One sheet-steel housing shape serves both sides of a laboratory instrument, so on one side two fluid-port openings stay unused. We need a cover for each, 600 a year. The opening is 12.4 mm wide and 28.4 mm high. From its centre, two M3 studs point inward at 13 mm to one side, 9 mm above and below. On the other side the inner face is flat for only 11.8 mm before a bend. The cover lies against the inside of the wall, sees some acid vapour and carries no load.

Nothing loads this part; it only has to overlap the opening and fit the studs. The cheapest answer is a flat blank in 1.2 mm DC01 steel, laser cut, tumbled to take off the burr, and powder coated against the vapour.

It measures 28 x 36 mm and sits 5 mm off the opening's centre, toward the studs. That gives 2.8 mm of overlap on the side near the bend, where the edge ends at 9 mm and so stays on the flat. Above and below it overlaps by 3.8 mm. The stud side reaches 19 mm, which leaves 4.3 mm of metal outside the two 3.4 mm holes. Corners are rounded to 3 mm. The plate is symmetrical top to bottom, so it cannot be fitted upside down.

CAD program (build123d, mm):

```python
"""Blanking plate."""

from math import radians, tan
from build123d import *

CLEAR = {3: 3.4, 4: 4.5, 5: 5.5}
DRILL_POINT = 118
SHEET = 1.2
PORT_BACK = (28, 36, 10)
PORT_STUDS = [(13, 9), (13, -9)]
DOWN = (0, 0, -1)
LEFT = (-1, 0, 0)
RIGHT = (1, 0, 0)
FAR = (0, 1, 0)
CUT = Mode.SUBTRACT


def facing(point, way):
    """A place whose z axis points that way."""
    return Location(Plane(point, x_dir=FAR if way in (LEFT, RIGHT) else RIGHT, z_dir=way))


def outline(corners):
    """A polygon of (x, y) or (x, y, corner radius)."""
    if sum(a[0] * b[1] - b[0] * a[1] for a, b in zip(corners, [*corners[1:], corners[0]])) < 0:
        corners = corners[::-1]
    with BuildSketch() as sketch:
        Polygon(*[c[:2] for c in corners], align=None)
        for x, y, radius in (c for c in corners if len(c) == 3):
            fillet(sketch.vertices().sort_by_distance((x, y, 0))[0], radius)
    return sketch.sketch


def block(x, y, z, radius=0, along=Axis.Z, mode=Mode.ADD):
    """A box between three pairs of coordinates, its edges along one axis rounded."""
    with BuildPart() as box:
        with Locations((min(x), min(y), min(z))):
            Box(abs(x[1] - x[0]), abs(y[1] - y[0]), abs(z[1] - z[0]), align=Align.MIN)
        if radius:
            fillet(box.edges().filter_by(along), radius)
    add(box.part, mode=mode)


def span(size, middle=0):
    return middle - size / 2, middle + size / 2


def turned(section):
    revolve(Plane.XZ * outline(section), Axis.Z)


def holes(points, way, d, depth, mouth=0, then=None, point=False):
    """Holes going that way. mouth: diameter of a 90 degree countersink; then: (d, depth) of a deeper step; point: ends in the drill's cone."""
    section = [(0, 0), (mouth / 2, 0), (d / 2, (mouth - d) / 2), (d / 2, depth)] if mouth else [(0, 0), (d / 2, 0), (d / 2, depth)]
    if then:
        section += [(then[0] / 2, depth), (then[0] / 2, then[1])]
    radius, end = section[-1]
    with BuildPart() as cutter:
        turned(section + [(0, end + point * radius / tan(radians(DRILL_POINT / 2)))])
    with Locations(*[facing(p, way) for p in points]):
        add(cutter.part, mode=CUT)


def at_z(points, z):
    return [(x, y, z) for x, y in points]


def port_flange(thickness):
    block(span(PORT_BACK[0], 5), span(PORT_BACK[1]), (-thickness, 0), 3)
    holes(at_z(PORT_STUDS, 0), DOWN, CLEAR[3], thickness)


with BuildPart() as part:
    port_flange(SHEET)

result = part.part
```
